This part closes each end of a low vehicle's welded frame and carries the equipment behind its nose; two box beams butt against it from 350 to 797 mm either side of the centreline, and two suspension springs load it with up to 9.6 kN each at ±285. Heights are from the floor, other places from the centreline, plus to the right as seen from outside the frame: 3 mm side and top sheets, bent to 4 mm inside radius, have outer faces at ±800 and 400, and lamp screws reach in to ±797 at height 346. It takes M8 at 685, 760, −465 and −690 (heights 140, 233); M5 at −315 and 35 (300), ±90 (60), 218 and 302 (170); M6 at 382, 466, 486 and 570 (215), 435 and 519 (95); M3 at 105 and 215 (255, 325); and 40 mm cable bushes at ±395 and 548 (345) and −130 (215).

Everything here mounts on one plane, so the part is a single flat plate, 1,594 × 364 mm, laser-cut from 12 mm S355. It spans the full width and ties both beams together.

The springs' upward load does not set the thickness. A spring's 9.6 kN acts 65 mm from the nearest beam, and the plate stands on edge: 624,000/265,000 is under 3 MPa. The threads set it. Cut straight into the plate, M8 gets 1.5 diameters of engagement, and no nuts are needed behind, where the beams would hide most of them.

The top corners are cut off by 5 mm to clear the bend of the side sheets. A notch 6 mm deep and 16 high in each side edge clears the lamp screws. The plate's lower edge lies 33 mm above the floor. It is painted with the frame after welding.

CAD program (CadQuery, mm):

```python
"""End plate, drawn lying flat and seen from outside: x runs right from the centreline, y is the height above the floor, and the beams meet the face at z = 0."""

import cadquery as cq

HALF_W = 800
TOP = 400
SKIN = 3
BEND_R = 4
UNDER_SKIN = TOP - SKIN
GROOVE = (322, 370)
CORNER_BOLT_Z, SCAN_BOLTS, DESK_BOLTS = (140, 233), (40, 115), (110, 335)
LAMP_Z = sum(GROOVE) / 2
PLATE = 12
BELLY_Z = 33
GROMMET_HOLE = 40
TRUNK = (395, 345)
HOME_WAY = (-130, 215)
POWER_WAY = (548, 345)
FUSE_AT, CONTACTOR_AT, BRANCH_FUSE_AT, FOOT_SCREWS = (424, 215), (528, 215), (477, 95), 84  # centres of three power units, and the pitch of each one's two screws
IO_AT = (-140, 300)
IO_SCREWS = 350
DRIVER_AT = (160, 290)
DRIVER_HOLES = (110, 70)
GUIDE_SENSOR_Z, GUIDE_SENSOR_SCREWS, SOUNDER_AT = 60, 180, (260, 170)


def grid(size, centre=(0, 0)):
    return [(centre[0] + i * size[0] / 2, centre[1] + j * size[1] / 2) for i in (-1, 1) for j in (-1, 1)]


def pair(pitch, centre=(0, 0)):
    return [(centre[0] + i * pitch / 2, centre[1]) for i in (-1, 1)]


CORNER_BOLTS = [(x, z) for z in CORNER_BOLT_Z for x in (*(HALF_W - u for u in SCAN_BOLTS), *(u - HALF_W for u in DESK_BOLTS))]
POWER_SCREWS = [spot for unit in (FUSE_AT, CONTACTOR_AT, BRANCH_FUSE_AT) for spot in pair(FOOT_SCREWS, unit)]
NOSE_SCREWS = [*pair(IO_SCREWS, IO_AT), *pair(GUIDE_SENSOR_SCREWS, (0, GUIDE_SENSOR_Z)), *pair(FOOT_SCREWS, SOUNDER_AT)]

half, ease = HALF_W - SKIN, BEND_R + 1

# clears a light strip's screw
notches = (
    cq.Workplane("XY")
    .pushPoints(pair(2 * half, (0, LAMP_Z)))
    .rect(12, 16)
    .extrude(PLATE)
    .edges("|Z")
    .fillet(3)
)

plate = (
    cq.Workplane("XY")
    .moveTo(0, (BELLY_Z + UNDER_SKIN) / 2)
    .rect(2 * half, UNDER_SKIN - BELLY_Z)
    .extrude(PLATE)
    .edges("|Z and >Y")
    .chamfer(ease)  # clears the side panels' bend
    .cut(notches)
    .faces(">Z")
    .workplane(origin=(0, 0, PLATE))
    .pushPoints(CORNER_BOLTS)
    .hole(8)
    .pushPoints(NOSE_SCREWS)
    .hole(5)
    .pushPoints(POWER_SCREWS)
    .hole(6)
    .pushPoints(grid(DRIVER_HOLES, DRIVER_AT))
    .hole(3)
    .pushPoints([*pair(2 * TRUNK[0], (0, TRUNK[1])), HOME_WAY, POWER_WAY])
    .hole(GROMMET_HOLE)
)

result = plate
```
